Turning body of a welding robot, between base and upper arm. Heights count from the arm's foot, the rest from the vertical axis.
- Below: reducer case, pilot 193, eight M8 on 208, face at 118.
- On the axis: gear wheel 114 across up to height 165, above it a bearing of 85 outside × 10 and a seal 70 × 8, round a fixed 55 pipe.
- Turn motor: upright, 72 to the left, face at 193, pilot 70, four M5 on 90.
- Shoulder axis: level, 160 forward, 375 high. Reducer on the right: face 73 off centre, pilot 136, sixteen M6 on 148. Motor on the left: face on centre, pilot 95, four M8 on 115.
- Stops: a block at the back of the base, 20 wide, radius 162 to 192, top at 165, under a 3 mm rubber cap; a 30 mm pin on the arm's centre line, 100 from the shoulder axis, its end 88 right of centre. Free travel ±170° turning, −90° to +155° at the shoulder.
- Also on it: a cable clamp (one M6) 74 back and 86 right, and a cable post (two M6, 28 apart) 60 back, both at height 215; two M6 posts for cable ties; two grease nipples and a vent plug, M6; a rating plate; an 8 mm gauge pin into the base, 126 right.
- Peak torque: 620 N m turning, 1,029 N m at the shoulder.
- Lifted by crane with the arm. 1,500 a year.

Its weight sits on a vertical axis and loads no motor against gravity, so I choose cast iron for stiffness. It is sand cast, parted on the upright plane through the axis, with three cores: two for the two gear chambers, and one for the hollow inside the curved rear wall, whose left end would otherwise lock the pattern in the sand.

A disc of 152 mm radius carries a pillar 58 mm thick, which ends in a ring of 85 mm radius round the shoulder reducer. At height 200 the pillar is about 89 mm wide, so peak torque gives 1,029,000 / (58 × 89² / 6) = 13 MPa. A rib ties the pillar to the left rim.

The shoulder motor's bore is cut through the ring's 25 mm wall from the reducer's side, in the same set-up as the reducer's seat. The two therefore stay in line. The bearing and seal seats on the vertical axis are likewise cut from below, together with the reducer's bore.

A broad-rooted dog, 26 mm wide at its tip, meets the base's block. A curved rib beside the ring meets the arm's pin. Two flat seats take M12 eye bolts.

The part in CadQuery (millimetres):

```python
"""Turret."""

import math
import cadquery as cq


class Pocket:
    def __init__(self, name, way, floor, top, size, at=((0, 0),), fit=False, corner=10):
        self.name, self.way, self.floor, self.top = name, way, floor, top
        self.size, self.at, self.fit, self.corner = size, at, fit, corner


class Holes:
    def __init__(self, name, way, level, at, d, depth, kind="through"):  # through, reamed, tapped, tapped through
        self.name, self.way, self.level, self.at = name, way, level, at
        self.d, self.depth, self.kind = d, depth, kind


class Gear:
    def __init__(self, module, teeth):
        self.module, self.teeth = module, teeth


class Servo:
    def __init__(self, pilot, circle):
        self.pilot, self.circle = pilot, circle


class Reducer:
    def __init__(self, body, flange, case_circle, case_count):
        self.body, self.flange = body, flange
        self.case_circle, self.case_count = case_circle, case_count


class Bearing:
    def __init__(self, outer, width):
        self.outer, self.width = outer, width


class Saddle:  # an arc of rib: radii, and angles from +x toward +z
    def __init__(self, at, inner, outer, start, end):
        self.at, self.inner, self.outer = at, inner, outer
        self.start, self.end = start, end


def circle_of(diameter, count, start=0, centre=(0, 0)):
    turns = [math.radians(start + 360 * k / count) for k in range(count)]
    return [(centre[0] + diameter / 2 * math.cos(t), centre[1] + diameter / 2 * math.sin(t)) for t in turns]


def corners_of(width, height, centre=(0, 0)):
    return [(centre[0] + a * width / 2, centre[1] + b * height / 2) for a, b in ((1, 1), (-1, 1), (-1, -1), (1, -1))]


def sunk(way, level, depth):
    return level - depth if way[0] == "+" else level + depth


def motor_seat(name, way, level, motor, at=(0, 0), wall=0):
    """The O-ring lies in a step round the motor's pilot. Through a wall, the bore is cut from the far side, in one set-up with the reducer's seat."""
    far_side = {"+": "-", "-": "+"}[way[0]] + way[1]
    bore = (far_side, sunk(way, level, -STOCK), sunk(way, level, wall)) if wall else (way, sunk(way, level, MOTOR_PILOT + 1), level)
    return [Pocket(f"{name} bore", *bore, motor.pilot, [at], fit=True),
            Pocket(f"{name} O-ring step", way, sunk(way, level, MOTOR_STEP_DEPTH), level, motor.pilot + 2 * MOTOR_STEP_WIDTH, [at])]


def reducer_seat(name, way, level, depth, reducer, at=(0, 0)):
    """The case is centred by its pilot, and the grip of its screws carries the torque."""
    return Pocket(f"{name} bore", way, sunk(way, level, depth), level, reducer.body + REDUCER_PLAY, [at], fit=True)


def zero_notch(way, level, at, size=(14, 6), depth=5):
    """With the axis at zero, a 6 mm gauge drops into the notches of both its links."""
    return Pocket("Zero notch", way, sunk(way, level, depth), level, size, [at], corner=2)


SHOULDER_OUT, SHOULDER_HEIGHT = 160, 375
STOCK = 3  # on cast faces that are machined
DRAFT = 2
LEAD_IN = 0.5
REDUCER_PLAY = 0.03  # a reducer's seat is too wide for the boring head, and is finish milled this much over size
SEAT_PLAY = 0.01
END_FLOAT = 0.2
PITCH = {3: 0.5, 4: 0.7, 5: 0.8, 6: 1.0, 8: 1.25, 10: 1.5, 12: 1.75, 14: 1.5, 16: 2.0, 20: 1.5, 24: 1.5}  # ISO 261; M14, M20 and M24 are fine
TAP_DRILL = {3: 2.5, 4: 3.3, 5: 4.2, 6: 5.0, 8: 6.8, 10: 8.5, 12: 10.2, 14: 12.5, 16: 14.0, 20: 18.5}
TURN_MOTOR = Servo(70, 90)
SHOULDER_MOTOR = Servo(95, 115)
MOTOR_PILOT = 3
MOTOR_STEP_DEPTH = 0.75
MOTOR_STEP_WIDTH = 1.4
MOTOR_STOCK = 7  # a side, in the cored hole for a motor
TURN_REDUCER = Reducer(193, (24, 46), 208, 8)
SHOULDER_REDUCER = Reducer(136, (20, 40), 148, 16)
BALL_6813 = Bearing(85, 10)
TURN_SEAL = (55, 70, 8)
DECK_TOP = 72
PIPE = TURN_SEAL[0]
ZERO_PIN, ZERO_PIN_AT = 8, (0, -126)  # with axis 1 at zero, a gauge pin drops through the turret into the base
SHOULDER_AT = (SHOULDER_OUT, SHOULDER_HEIGHT)
TURRET_SEAT = DECK_TOP + TURN_REDUCER.flange[1]
TURRET_DECK, TURRET_RADIUS = 193, 152
TURRET_SKIRT, TURRET_DISC = 226, [(0, 140), (TURRET_RADIUS - 7, 140), (TURRET_RADIUS, 148), (TURRET_RADIUS, 170), (146, 178), (118, 191), (0, 191)]
PILLAR, PILLAR_THICK = [(46, 160), (128, 160), (142, 200), (184, 268), (190, 358), (79, 358)], 58
RING_RADIUS, RING_WALL = 85, 25
CARRIER_FACE = -113  # both ends of the upper arm bear here
SHOULDER_SEAT = CARRIER_FACE + SHOULDER_REDUCER.flange[1]
REAR_WALL = [(-112, -108, 196), (-62, -110, 258), (0, -118, 264), (56, -102, 262), (100, -64, 258), (128, -52, 226), (153, 10, 170)]  # y, inner x, top
RATING_PAD, RATING_PAD_AT, RATING_PAD_RISE = (44, 40), (-106, 204), 2
TURRET_CLAMP_AT, TURRET_CLAMP_LEVEL = (-74, -86), 215
POST_WIDTH = 56
POST_TOE = -74
POST_SCREWS = [(-60, 14), (-60, -14)]
TIE_POST_STUD = 10
DECK_TIE_AT = (24, -46)
SHOULDER_TIE_AT = (87, 357)
TURN_PINION_GEAR, CENTRE_WHEEL_GEAR = Gear(1.5, 22), Gear(1.5, 74)
TURN_MOTOR_AT = (0, (TURN_PINION_GEAR.teeth + CENTRE_WHEEL_GEAR.teeth) * TURN_PINION_GEAR.module / 2)
TURN_CASE_SCREWS = circle_of(TURN_REDUCER.case_circle, TURN_REDUCER.case_count)
TURN_MOTOR_SCREWS = circle_of(TURN_MOTOR.circle, 4, 45, TURN_MOTOR_AT)
SHOULDER_CASE_SCREWS = circle_of(SHOULDER_REDUCER.case_circle, SHOULDER_REDUCER.case_count, 0, SHOULDER_AT)
SHOULDER_MOTOR_SCREWS = circle_of(SHOULDER_MOTOR.circle, 4, 45, SHOULDER_AT)
TURN_NIPPLE_AT, TURN_VENT_AT, SHOULDER_NIPPLE_AT, SHOULDER_NIPPLE_LEVEL = (-16, -66), (16, -66), (SHOULDER_OUT, -43), 456
SADDLE_FACE = -101
SHOULDER_SADDLE = Saddle(SHOULDER_AT, 92, 110, 189, 286)
TURRET_CLAMPING = [(67, 113), (0, 134), (-67, -113), (67, -113)]  # they hold it on the mill's table
TURRET_DOG, TURRET_DOG_SPAN = [(120, 34), (146, 34), (154, 13), (182, 13)], (143, 185)  # half its plan
CHAMBER_TOP, PINION_WAY = 169, 44
CENTRE_BEARING_TOP = CHAMBER_TOP + BALL_6813.width + END_FLOAT
RING_EYE_AT, RING_EYE_LEVEL, WALL_EYE_AT, WALL_EYE_LEVEL = (SHOULDER_OUT, -16), 462, (-127, 0), 263
EYE_SEAT = 34  # for the 30 collar of an M12 eye bolt, DIN 580
SHOULDER_NOTCH = (84, -14.5)
TURRET_CUTS = [
    Pocket("Case seat", "-Z", TURRET_SEAT, TURRET_SEAT - 2 * STOCK, 244),
    reducer_seat("Case", "-Z", TURRET_SEAT, 24, TURN_REDUCER),
    Pocket("Centre bearing seat", "-Z", CENTRE_BEARING_TOP, CHAMBER_TOP, BALL_6813.outer + SEAT_PLAY, fit=True),
    Pocket("Seal seat", "-Z", CENTRE_BEARING_TOP + TURN_SEAL[2], CENTRE_BEARING_TOP, TURN_SEAL[1], fit=True),
    Holes("Case screws", "-Z", TURRET_SEAT, TURN_CASE_SCREWS, 8, 16, "tapped"),
    Holes("Zero pin", "-Z", 144, [ZERO_PIN_AT], ZERO_PIN, 44, "reamed"),
    Holes("Clamping holes", "-Z", 144, TURRET_CLAMPING, 9, 44),
    Pocket("Clamp seat", "+Z", TURRET_CLAMP_LEVEL, TURRET_CLAMP_LEVEL + 45, (110, 34), [(TURRET_CLAMP_AT[0] - 20, TURRET_CLAMP_AT[1])]),
    Holes("Clamp screw", "+Z", TURRET_CLAMP_LEVEL, [TURRET_CLAMP_AT], 6, 11, "tapped"),
    Pocket("Post seat", "+Z", TURRET_CLAMP_LEVEL, TURRET_CLAMP_LEVEL + 7, (60, POST_WIDTH + 20), [(POST_SCREWS[0][0], 0)]),
    Holes("Post screws", "+Z", TURRET_CLAMP_LEVEL, POST_SCREWS, 6, 13, "tapped"),
    Pocket("Motor deck", "+Z", TURRET_DECK, TURRET_DECK + 8, (86, 104), [(0, 74)]),
    Pocket("Seal deck", "+Z", TURRET_DECK, TURRET_DECK + 8, (79, 132), [(-3.5, -24)], corner=8),
    *motor_seat("Turn motor", "+Z", TURRET_DECK, TURN_MOTOR, TURN_MOTOR_AT),
    Pocket("Pipe way", "+Z", TURRET_DECK - 8, TURRET_DECK, PIPE + 4),
    Pocket("Eye seat on the ring", "+Z", RING_EYE_LEVEL, RING_EYE_LEVEL + STOCK, 2 * EYE_SEAT, [RING_EYE_AT]),
    Pocket("Eye seat on the wall", "+Z", WALL_EYE_LEVEL, WALL_EYE_LEVEL + 5, EYE_SEAT, [WALL_EYE_AT]),
    *[Holes("Eye bolt", "+Z", level, [at], 12, 21, "tapped") for at, level in ((RING_EYE_AT, RING_EYE_LEVEL), (WALL_EYE_AT, WALL_EYE_LEVEL))],
    Holes("Motor screws", "+Z", TURRET_DECK, TURN_MOTOR_SCREWS, 5, 11, "tapped"),
    Holes("Tie post", "+Z", TURRET_DECK, [DECK_TIE_AT], 6, TIE_POST_STUD + 1, "tapped"),
    Holes("Turn grease ways", "+Z", TURRET_DECK, [TURN_NIPPLE_AT, TURN_VENT_AT], 6, 24, "tapped through"),
    Pocket("Nipple seat", "+Z", SHOULDER_NIPPLE_LEVEL, SHOULDER_NIPPLE_LEVEL + 4, 16, [SHOULDER_NIPPLE_AT]),
    Holes("Shoulder grease way", "+Z", SHOULDER_NIPPLE_LEVEL, [SHOULDER_NIPPLE_AT], 6, 18, "tapped through"),
    Pocket("Shoulder case seat", "-Y", SHOULDER_SEAT, SHOULDER_SEAT - STOCK, 180, [SHOULDER_AT]),
    reducer_seat("Shoulder case", "-Y", SHOULDER_SEAT, 27, SHOULDER_REDUCER, SHOULDER_AT),
    Holes("Shoulder case screws", "-Y", SHOULDER_SEAT, SHOULDER_CASE_SCREWS, 6, 13, "tapped"),
    zero_notch("-Y", SHOULDER_SEAT, (SHOULDER_OUT + SHOULDER_NOTCH[0], SHOULDER_HEIGHT + SHOULDER_NOTCH[1])),
    Pocket("Shoulder motor face", "+Y", 0, STOCK, 174, [SHOULDER_AT]),
    *motor_seat("Shoulder motor", "+Y", 0, SHOULDER_MOTOR, SHOULDER_AT, RING_WALL),
    Holes("Tie post", "+Y", 0, [SHOULDER_TIE_AT], 6, TIE_POST_STUD + 1, "tapped"),
    Holes("Shoulder motor screws", "+Y", 0, SHOULDER_MOTOR_SCREWS, 8, 17, "tapped")]
WAYS = {"+Y": (0, 1, 0), "-Y": (0, -1, 0), "+Z": (0, 0, 1), "-Z": (0, 0, -1)}


def facing(way, level=0, at=(0, 0)):
    """A place on the face that looks along way: its z is that way."""
    origin = (at[0], level, at[1]) if way[1] == "Y" else (at[0], at[1], level)
    return cq.Location(cq.Plane(origin, (1, 0, 0), WAYS[way]))


def revolved(outline, place=cq.Location()):
    """A solid of revolution from (radius, z) points."""
    solid = cq.Workplane("XZ").polyline(outline).close().revolve(360, (0, 0, 0), (0, 1, 0))
    return solid.val().moved(place)


def rod(diameter, z0, z1, place=cq.Location()):
    solid = cq.Workplane("XY", origin=(0, 0, min(z0, z1))).circle(diameter / 2).extrude(abs(z1 - z0))
    return solid.val().moved(place)


def cheek(outline, corner, depth, edge, way, level=0, draft=DRAFT):
    """An (x, z) outline with rounded corners, raised along +Y or -Y with draft and a radius round its top."""
    points = outline if way == "-Y" else [(x, -z) for x, z in outline[::-1]]
    shape = cq.Sketch().polygon([*points, points[0]]).vertices().fillet(corner)
    solid = cq.Workplane("XY").placeSketch(shape).extrude(depth, taper=draft)
    if edge:
        solid = solid.faces(">Z").edges().fillet(edge)
    return solid.val().moved(facing(way, level))


def saddle_rib(saddle, inner, face):
    """The saddle from an inner radius outward, raised with draft from y = 0 to that face."""
    def point(radius, angle):
        turn = math.radians(angle)
        return saddle.at[0] + radius * math.cos(turn), saddle.at[1] + radius * math.sin(turn)

    middle = (saddle.start + saddle.end) / 2
    outline = (
        cq.Workplane("XY")
        .moveTo(*point(saddle.outer, saddle.start))
        .threePointArc(point(saddle.outer, middle), point(saddle.outer, saddle.end))
        .lineTo(*point(inner, saddle.end))
        .threePointArc(point(inner, middle), point(inner, saddle.start))
        .close()
    )
    arc = cq.Sketch().face(outline.val()).vertices().fillet(5)
    rib = cq.Workplane("XY").placeSketch(arc).extrude(-face, taper=1.2)
    return rib.val().moved(facing("-Y"))


def stop_saddle(saddle, ring, seat):
    """A rib on the ring that carries a reducer; beyond the ring's seat it stands clear of the reducer's flange."""
    clear = revolved([(0, STOCK - seat), (saddle.inner, STOCK - seat), (saddle.inner + 1, 1 - SADDLE_FACE), (0, 1 - SADDLE_FACE)], facing("-Y", 0, saddle.at))
    return cq.Workplane(obj=saddle_rib(saddle, ring - 12, SADDLE_FACE)).cut(clear)


def cutter(cut):
    """What one pocket or hole takes away, with its mouth or floor on z = 0."""
    if isinstance(cut, Holes):
        if cut.kind == "tapped":
            r, core, deep = cut.d / 2, TAP_DRILL[cut.d] / 2, cut.depth + 3 * PITCH[cut.d]
            return revolved([(0, 0), (r, 0), (r, -cut.depth), (core, -cut.depth), (core, -deep), (0, -deep - 0.6 * core)])
        return rod(cut.d, 0, -cut.depth - 0.5)
    high = abs(cut.top - cut.floor)
    if isinstance(cut.size, tuple):
        return cq.Workplane("XY").rect(*cut.size).extrude(high + 0.01).edges("|Z").fillet(cut.corner).val()
    if cut.fit:
        r = cut.size / 2
        return revolved([(0, 0), (r, 0), (r, high - LEAD_IN), (r + LEAD_IN, high), (r + LEAD_IN, high + 0.01), (0, high + 0.01)])
    return rod(cut.size, 0, high + 0.01)


def machine(part, cuts):
    """Takes faces, seats and holes out of the part."""
    for cut in cuts:
        tool, level = cutter(cut), cut.level if isinstance(cut, Holes) else cut.floor
        part = part.cut(cq.Compound.makeCompound([tool.moved(facing(cut.way, level, at)) for at in cut.at]))
    return part


def drafted_slab(low, high, half=200):
    """The room between two heights, which narrows to both sides of a parting at y = 0."""
    lean = half * math.tan(math.radians(1.3))
    return (
        cq.Workplane("YZ")
        .polyline([(0, low), (half, low + lean), (half, high - lean), (0, high), (-half, high - lean), (-half, low + lean)])
        .close()
        .extrude(half, both=True)
    )


def turret_outside():
    flank = [(TURRET_RADIUS - 1, 160), (TURRET_RADIUS - 12, 256)]

    # the rim rises behind the motors
    sections = [
        cq.Wire.makePolygon([(-170, y, 160), (inner + 4, y, 160), (inner, y, top - 5), (inner - 5, y, top), (-170, y, top)], close=True)
        for y, inner, top in REAR_WALL
    ]
    wall = cq.Workplane(obj=cq.Solid.makeLoft(sections, True))
    for way, rear, depth in (("-Y", -120, 106), ("+Y", POST_TOE - 6, POST_WIDTH / 2 + 2)):  # blocks under the cable clamp and the post
        wall = wall.union(cheek([(rear, 160), (-44, 160), (-44, TURRET_CLAMP_LEVEL + 6), (rear, TURRET_CLAMP_LEVEL + 6)], 8, depth, 3, way))
    wall = wall.intersect(revolved([(0, 160), *flank, (TURRET_RADIUS - 22, 266), (0, 266)]))

    # for the rating plate
    rating_pad = cq.Workplane(
        obj=revolved([(r + rise, z) for rise, ends in ((RATING_PAD_RISE, flank), (-4, flank[::-1])) for r, z in ends])
    ).intersect(cheek(corners_of(*RATING_PAD, RATING_PAD_AT), 6, 80, 0, "+Y", 60))

    # meets the stop block
    dog = (
        cq.Workplane("XY", origin=(0, 0, TURRET_DOG_SPAN[0]))
        .polyline([(x, -y) for x, y in TURRET_DOG] + TURRET_DOG[::-1])
        .close()
        .extrude(TURRET_DOG_SPAN[1] - TURRET_DOG_SPAN[0])
        .edges("|Z")
        .fillet(6)
        .intersect(drafted_slab(*TURRET_DOG_SPAN))
    )

    skirt = cq.Workplane(obj=rod(TURRET_SKIRT, 110, 150)).intersect(drafted_slab(112.5, 160))
    disc = cq.Workplane(obj=revolved(TURRET_DISC)).intersect(drafted_slab(142, 190))
    turret = skirt.union(disc).union(wall).union(dog).union(rating_pad)
    turret = turret.union(revolved([(0, 180), (14, 180), (14, WALL_EYE_LEVEL + 2), (0, WALL_EYE_LEVEL + 4)], cq.Location((*WALL_EYE_AT, 0))))
    for way, depth in (("+Y", 118), ("-Y", 82)):  # deck for the turn motor and the pipe's seal
        turret = turret.union(cheek([(-54, 165), (60, 165), (60, TURRET_DECK + 7), (-54, TURRET_DECK + 7)], 6, depth, 3, way))
    turret = turret.union(cheek(PILLAR, 12, PILLAR_THICK, 6, "-Y"))
    turret = turret.union(cheek(PILLAR, 12, STOCK - 0.5, 2, "+Y"))
    turret = turret.union(revolved([(0, -STOCK), (RING_RADIUS - 1, -STOCK), (RING_RADIUS, 0), (RING_RADIUS - 2.6, STOCK - SHOULDER_SEAT), (0, STOCK - SHOULDER_SEAT)], facing("-Y", 0, SHOULDER_AT)))
    turret = turret.union(stop_saddle(SHOULDER_SADDLE, RING_RADIUS, SHOULDER_SEAT))
    turret = turret.union(cheek(corners_of(EYE_SEAT + 4, 20, (SHOULDER_OUT, RING_EYE_LEVEL + STOCK - 10)), 3, EYE_SEAT + 1, 0, "-Y", 1, 1.2))  # pad for the eye bolt

    # rib from the pillar to the left rim
    rib = [
        cq.Workplane("XZ", origin=(0, y, 0))
        .moveTo(204 - x, 160)
        .lineTo(x, 160)
        .lineTo(x, top - 5)
        .tangentArcPoint((-5, 5))
        .lineTo(204 - x + 5, top)
        .tangentArcPoint((-5, -5))
        .close()
        .val()
        for y, x, top in ((0, 112, 284), (50, 111, 236), (100, 110, 178))
    ]
    return turret.union(cq.Solid.makeLoft(rib, True))


def turret_rooms():  # the gear chambers of axes 1 and 2
    bore, top = TURN_REDUCER.body / 2 - STOCK, TURRET_DECK + 7
    lower = revolved([(0, TURRET_SEAT - 2 * STOCK), (bore, TURRET_SEAT - 2 * STOCK), (bore, CHAMBER_TOP - 3), (bore - 3, CHAMBER_TOP), (26, CHAMBER_TOP), (26, top), (0, top)])
    pinion_way = rod(PINION_WAY, 160, top, cq.Location((*TURN_MOTOR_AT, 0)))
    bore, pilot = SHOULDER_REDUCER.body / 2 - STOCK, SHOULDER_MOTOR.pilot / 2 - MOTOR_STOCK
    upper = revolved([(0, -STOCK), (pilot, -STOCK), (pilot, RING_WALL), (bore - 4, RING_WALL), (bore, RING_WALL + 4), (bore, STOCK - SHOULDER_SEAT), (0, STOCK - SHOULDER_SEAT)], facing("-Y", 0, SHOULDER_AT))
    return [lower, pinion_way, upper]


turret = turret_outside()
for room in turret_rooms():
    turret = turret.cut(room)

result = machine(turret, TURRET_CUTS)
```
